Design the corner leg of a router's base; we need 240 a year. Heights are from the floor. The leg carries a side beam, 200 mm wide, whose underside is at 465 mm, and it ends at 22 mm. It must not stand out beyond the beam's width.

A foot, 160 mm wide and 80 mm high, joins its outer face from 22 mm up, with at least 80 mm of its width on the leg. The foot's levelling stud stands 40 mm outside that face. A lengthwise rail, 80 × 100 mm, meets the leg at 82 to 182 mm, and a cross rail, 80 × 120 mm, at 22 to 142 mm.

If the machine rocks on two diagonal feet, one leg carries 10 kN. Braking adds 400 N lengthwise at the top. Workshop air, dust.

The leg needs flat faces on three sides for foot and rails, and stiffness more than strength. Square S235 tube gives both with two saw cuts, and it welds to the frame without any preparation.

I choose 180 × 180 × 5 mm, 443 mm long. It stays 20 mm inside the beam's width, and its face takes the 160 mm foot.

The stud stands 130 mm from the leg's axis, so 10 kN bends the tube with 1.3 kN m. Over a section modulus of 199,000 mm³ that is 6.5 MPa, and direct load adds 10,000 / 3,500 = 2.9 MPa. A foot only half on the leg adds 10,000 × 90 / 199,000 = 4.5 MPa the other way. Sway under 400 N is 400 × 443³ / (3 × 210,000 × 17.9 × 10⁶) = 0.003 mm. The leg has no holes or other features.

The model, in CadQuery:

```python
"""Corner leg. z = 0 is its lower end, 22 mm above the floor."""

import cadquery as cq

FRAME_LOW = 22
LEG = 180
LEG_WALL = 5
SIDE_H = 120
SIDE_TOP = 585
SIDE_LOW = SIDE_TOP - SIDE_H


def tube_corner(wall):
    return 1.5 * wall


def tube(w, h, wall, length):
    outer = cq.Workplane("XY").rect(w, h).extrude(length).edges("|Z").fillet(tube_corner(wall))
    inner = (
        cq.Workplane("XY")
        .rect(w - 2 * wall, h - 2 * wall)
        .extrude(length)
        .edges("|Z")
        .fillet(tube_corner(wall) - wall)
    )
    return outer.cut(inner)


side = LEG
high = SIDE_LOW - FRAME_LOW

result = tube(side, side, LEG_WALL, high)
```
